The part stands across each end of a 2.6 kg radio-controlled truck and holds the tops of its shock absorbers; 10,000 a year.

Positions are (sideways from the truck's middle, height above ground), with depths from the tower's mid-plane. Shocks hang at (±33, 128), on faces 9 mm ahead of and behind it. As the truck stands, their feet are at (±68.9, 35.6), 99.1 mm away; their length can't be adjusted. Upper suspension links bolt at (±30, 80), on a face 3 mm outboard. The gearbox top is at height 75.8; its pad lies 2 mm inboard, with two screw holes at (±6.5, 81.5). The bumper bolts at (±22, 98), against a face 2 mm outboard. Round shell posts of 6.5 mm stand at ±43, 4 mm inboard, with their feet at height 118; each has a cross hole 7.5 above its foot. All screws are 2.9 mm thread-forming.

When one corner lands alone, its two shocks push with 40 N each, upward and 21° inward. At full bump and full steering lock, the front drive joints bend 31° of the 33° they allow. Customers like to retune the shock angle. Snow, down to -10 °C.

One plate has to carry five kinds of joint at different depths, so I mould it in glass-filled nylon: bosses and sockets then cost nothing extra per piece.

The web is 4 mm thick, which fills the space between gearbox pad and bumper. One corner's landing gives about 3.5 N m at height 91, where the web is 56 mm wide. That is only some 2 MPa, so four windows can take out weight. The gearbox screws are the tight spot: 13 mm apart, they take about 300 N each, and this needs a test. Their heads sit in shallow recesses.

Ears reach 9 mm to both sides, so a shock on each side balances the pull on the web. Each ear has three holes, to change the shock's angle. The inner one, at (±27, 125.4), lies 99.1 mm from the shock's foot, as the main one does; the shock then leans 25° and the truck keeps its height. The arm rises only 0.5° further at full bump, so the front drive joints stay near 31°. With the hole 4.1 mm higher, 102.8 mm from the foot, the truck would sit 6 mm lower and the arm would rise 5° further. At full lock the joints would then have to bend about 34°, past their 33°. The ears' bosses are 7.8 mm across, so that the three close up. At 7.4 mm they would leave a pit between them, 6 mm deep and under 0.2 mm wide, too thin for the mould's steel. Beside each socket, the main and lower bosses still leave a pit that narrows to 0.3 mm at its floor. The mould's steel must end short of that, so that nylon fills the narrow part; nothing needs the room. The lower hole leaves the lean at 21° and only lifts the truck, by 9 mm. The posts stand in sockets 15 mm deep, with a screw across. A 4 mm well in the socket's floor leaves room for the gate mark on the post's foot. The mould parts in the web, walls lean 0.7°, and a slide forms the sockets.

The model, in CadQuery:

```python
"""Shock tower. x across the truck, y up, z along it."""

from math import radians, tan
import cadquery as cq

DRAFT, PIN_DRAFT = 0.7, 0.55  # upright walls and cored holes lean
PILOT = 2.3  # for 2.9 thread-forming screws
CLEAR = 3.2
DRIVE_Z = 55
LINK_IN = (30, 80)
SHOCK_TOP = (33, 128)
LINK_PAD = 3
TOWER_THICK, EAR_HALF = 4, 9
TOWER_SCREW, TOWER_SEAT = (6.5, 81.5), TOWER_THICK / 2 - 0.5
POST_X, POST_Y, POST_Z, POST_D, POST_PIN = -4, 43, 118, 6.5, 7.5
POST_WELL = (4, 1)  # in the socket's floor, for the gate's vestige on the post's foot
LAMP = (22, 98)
DRUM_R = 20.8


def both_sides(half):
    """An outline from one half of it, mirrored about the y axis; a third number is a corner's radius."""
    return [*half, *[(-p[0], *p[1:]) for p in half[::-1]]]


def outline(points, r=0):
    sketch = cq.Sketch().polygon([p[:2] for p in [*points, points[0]]])
    for p in points:
        if radius := p[2] if len(p) > 2 else r:
            corner = cq.selectors.NearestToPointSelector((*p[:2], 0))
            sketch = sketch.reset().vertices(corner).fillet(radius).reset()
    return sketch


def corners(x0, x1, y0, y1):
    return [(x0, y0), (x1, y0), (x1, y1), (x0, y1)]


def drafted(sketch, height, angle=DRAFT):
    """Extrudes a sketch from z = 0; its walls lean in toward the far end, or out with a negative angle."""
    return cq.Workplane("XY").placeSketch(sketch).extrude(height, taper=angle)


def boss(centre, d, z0, z1, angle=DRAFT):
    """A round boss, or a cored hole, d across at z0 and narrowing toward z1."""
    height = abs(z1 - z0)
    return cq.Workplane(
        obj=cq.Solid.makeCone(
            d / 2,
            d / 2 - height * tan(radians(angle)),
            height,
            cq.Vector(*centre, z0),
            cq.Vector(0, 0, 1 if z1 > z0 else -1),
        )
    )


def hole(centre, d, z0, z1):
    return cq.Workplane("XY", origin=(*centre, z0)).circle(d / 2).extrude(z1 - z0)


def cored(centre, d, z0, z1):
    """A deep hole of the mean diameter d, whose core pin draws out at z0."""
    return boss(centre, d + abs(z1 - z0) * tan(radians(PIN_DRAFT)), z0, z1, PIN_DRAFT)


half = TOWER_THICK / 2
foot, well = DRIVE_Z + DRUM_R + 0.2, POST_WELL[0] / 2

web = outline(both_sides([(34, foot, 3), (34, 84, 3), (28, 91, 4), (37, 114, 3), (POST_Y + 3, 116, 1), (POST_Y + 3, 132, 1), (24, 132, 3), (18, 123, 4)]))
tower = drafted(web, half).union(drafted(web, -half))
for points in (
    corners(2.2, 11, 88, 117),
    [(15, 104.5), (27, 104.5), (31, 116), (15, 116)],
):
    window = outline(points, 1.5)
    for way in (1, -1):
        opening = drafted(window, way * half, -DRAFT)
        tower = tower.cut(opening).cut(opening.mirror("YZ"))

# bosses and post socket of one side
ears = [(SHOCK_TOP[0] - dx, SHOCK_TOP[1] + dy) for dx, dy in ((0, 0), (6, -2.6), (0.5, -6))]  # the first two lie equally far from the shock's foot
block = outline(corners(POST_Y - 7.5, POST_Y + 5.6, POST_Z - 3, POST_Z + 15))
socket = drafted(block, POST_X - 5.5).faces("<Z").edges("|Y").fillet(5)
added = [drafted(block, 1.5), socket, boss(LAMP, 7.5, 0, -7)]
for way in (1, -1):
    for ear in ears:
        added.append(boss(ear, 7.8, 0, way * EAR_HALF))  # wide enough to leave no pit between the three
    added.append(boss(LINK_IN, 7, 0, way * LINK_PAD))

for feature in added:
    tower = tower.union(feature).union(feature.mirror("YZ"))

# the post's bore and the screw holes of one side
bore = (
    cq.Workplane("XY", origin=(POST_Y, POST_Z, POST_X))
    .polyline([(0, -POST_WELL[1]), (well - 0.2, -POST_WELL[1]), (well, -0.2), (POST_D / 2 + 0.08, -0.2), (POST_D / 2 + 0.23, 15), (0, 15)])
    .close()
    .revolve(360, (0, 0, 0), (0, 1, 0))
)
removed = [bore, hole((POST_Y, POST_Z + POST_PIN), CLEAR, -10, half)]
for centre in [*ears, LINK_IN, LAMP]:
    for way in (1, -1):
        removed.append(cored(centre, PILOT, way * EAR_HALF, 0))
removed.append(hole(TOWER_SCREW, CLEAR, -half, half))
removed.append(hole(TOWER_SCREW, 6, TOWER_SEAT, half))

for feature in removed:
    tower = tower.cut(feature).cut(feature.mirror("YZ"))

result = tower
```
